- Closes the underside of a waterproof servo and presses its circuit board into place. Yearly need: 20,000.
- Datum: middle of the base, z up, lead end at −x.
- Case above: 40.5 x 20 mm, R0.7, lower face at z = 5.5. Its recess is 38.3 x 17.8 mm, R1.85. An O-ring of 0.8 mm cord lies in a rebate round the recess and needs a wall inside it.
- Board: underside at z = 7.0, with components hanging below. It must be pushed up against a ledge at its long edges.
- Motor: Ø17, axis at x = 9.6, lower end at z = 2.2, solder tabs down to z = 1.3.
- Four screws at (±17.3, ±7.05): shank 1.7 mm, head Ø3.5 x 1.3, each with an O-ring of 0.5 mm cord. Heads may not stand below the base.
- Lead grommet: in the middle of the −x end, about 6.4 mm wide, from z = 2.0 up, lower corners R1.
- Mud and immersion outside.

Pockets, spigot and cable notch all come from one injection mould, parted at the joint face. PA6-GF30 is stiff enough to keep the seal pressed between four screws.

The floor is 1.1 mm thick, which leaves 0.2 mm under the motor's tabs. A spigot 1.3 mm high with a 0.8 mm wall enters the case with 0.15 mm a side and backs the O-ring. It is interrupted for 7.4 mm beside the motor, whose flank would leave only 0.25 mm of it.

Four small pips on the spigot, 0.35 mm high, reach 0.15 mm past the board's underside, and crush. The board is 1.0 mm thick, give or take 0.1 mm: with a reach of only 0.05 mm, a thin one would lie 0.05 mm clear of them. As it is, they still nip the thinnest board by 0.05 mm, and the thickest crushes them to a height of 0.1 mm.

Each screw head sinks into a pocket 1.4 mm deep. Above its seat, a recess 0.4 mm deep squeezes the 0.5 mm ring by a fifth. The outside has 1.5 degrees of draft, the inside 0.75.

CAD program (CadQuery, mm):

```python
"""Bottom cover."""

import math
import cadquery as cq

LENGTH = 40.5
WIDTH = 20.0
CORNER_R = 0.7
LOW_JOINT = 5.5
OUTPUT_X = -10.0
SPIGOT_L, SPIGOT_W, SPIGOT_R, SPIGOT_WALL, SPIGOT_LEAD = 38.0, 17.5, 1.7, 0.8, 0.3
BASE_SPIGOT_H = 1.3
PIP_CRUSH = 0.15  # how far the pips stand into a board 1.0 thick; the thinnest is 0.9
SCREW_CLEAR = 1.9
SCREW_X, SCREW_Y = (size / 2 - SPIGOT_R for size in (SPIGOT_L, SPIGOT_W))
SCREWS = [(sx * SCREW_X, sy * SCREW_Y) for sx in (-1, 1) for sy in (-1, 1)]
EDGE_R = 0.3
MESH_1_CENTRES = 8.85
MESH_4_CENTRES = 10.75  # of these two gear meshes only the centres count here: they place the motor
CENTRE_X = OUTPUT_X + MESH_4_CENTRES
MOTOR_X = CENTRE_X + MESH_1_CENTRES
DECK_Z = 20.2
MOTOR_D = 17.0
MOTOR_L = 18.0
BASE_DRAFT, BASE_FLOOR = 1.5, 1.1
HEAD_SEAT, HEAD_POCKET = 1.4, 3.7
SCREW_RING_D = 2.85
SCREW_RING_H = 0.4
BASE_TOP = LOW_JOINT + BASE_SPIGOT_H
BOARD_Z = BASE_TOP + 0.2
BOARD_PIPS = [(x, way * (SPIGOT_W / 2 - 0.55)) for x in (-14.0, 2.0) for way in (-1, 1)]  # they press the board onto the case's ledge
GROMMET_W = 6.4
GROMMET_Z = 2.0
GROMMET_R = 1.0


def level(z):
    return cq.Workplane("XY", origin=(0, 0, z))


def rounded_rect(length, width, radius):
    return cq.Sketch().rect(length, width).vertices().fillet(radius)


def register(grow=0.0):
    """The outline of the spigots, grown all round."""
    return rounded_rect(SPIGOT_L + 2 * grow, SPIGOT_W + 2 * grow, SPIGOT_R + grow)


def cones(points, z, bottom_r, top_r, height):
    cone = cq.Solid.makeCone(bottom_r, top_r, height, cq.Vector(0, 0, z))
    return cq.Workplane("XY").pushPoints(points).eachpoint(cone)


def grommet_waist(top, depth):
    """The U of the cable notch, seen along x."""
    half_top = GROMMET_W / 2
    half_bottom = half_top - (top - GROMMET_Z) * math.tan(math.radians(2))
    return (
        cq.Workplane("YZ", origin=(-LENGTH / 2, 0, 0))
        .polyline([(-half_bottom, GROMMET_Z), (half_bottom, GROMMET_Z), (half_top, top), (-half_top, top)])
        .close()
        .extrude(depth)
        .edges("|X")
        .edges("<Z")
        .fillet(GROMMET_R)
    )


def bottom_cover_outside():
    cover = (
        level(LOW_JOINT)
        .placeSketch(rounded_rect(LENGTH, WIDTH, CORNER_R))
        .extrude(-LOW_JOINT, taper=BASE_DRAFT)
        .faces("<Z")
        .edges()
        .fillet(EDGE_R)
    )
    # pockets for the screw heads and their rings
    for d, depth in ((HEAD_POCKET, HEAD_SEAT), (SCREW_RING_D, HEAD_SEAT + SCREW_RING_H)):
        cover = cover.cut(level(0).pushPoints(SCREWS).circle(d / 2).extrude(depth))
    return cover


top, motor_z = BASE_TOP, DECK_Z - MOTOR_L - 0.3
room = level(top).placeSketch(register(-SPIGOT_WALL)).extrude(BASE_FLOOR - top, taper=0.75)
for r, z in ((HEAD_POCKET / 2 + 0.9, HEAD_SEAT + SCREW_RING_H + 1), (SCREW_CLEAR / 2 + 0.9, top)):
    room = room.cut(cones(SCREWS, 0, r + 0.08, r, z))
room = room.union(cones([(MOTOR_X, 0)], motor_z, MOTOR_D / 2 + 0.2, MOTOR_D / 2 + 0.25, top - motor_z))

spigot = (
    level(LOW_JOINT)
    .placeSketch(register())
    .extrude(BASE_SPIGOT_H)
    .faces(">Z")
    .edges()
    .chamfer(SPIGOT_LEAD)
)
# the spigot makes way for the motor's flanks
flanks = level(LOW_JOINT).center(MOTOR_X, 0).box(7.4, WIDTH, BASE_SPIGOT_H, centered=(True, True, False))

result = (
    bottom_cover_outside()
    .union(spigot)
    .cut(flanks)
    .cut(room)
    .union(cones(BOARD_PIPS, top, 0.22, 0.12, BOARD_Z + PIP_CRUSH - top))
    .cut(level(0).pushPoints(SCREWS).circle(SCREW_CLEAR / 2).extrude(top))
    .cut(grommet_waist(top, 3))
)
```
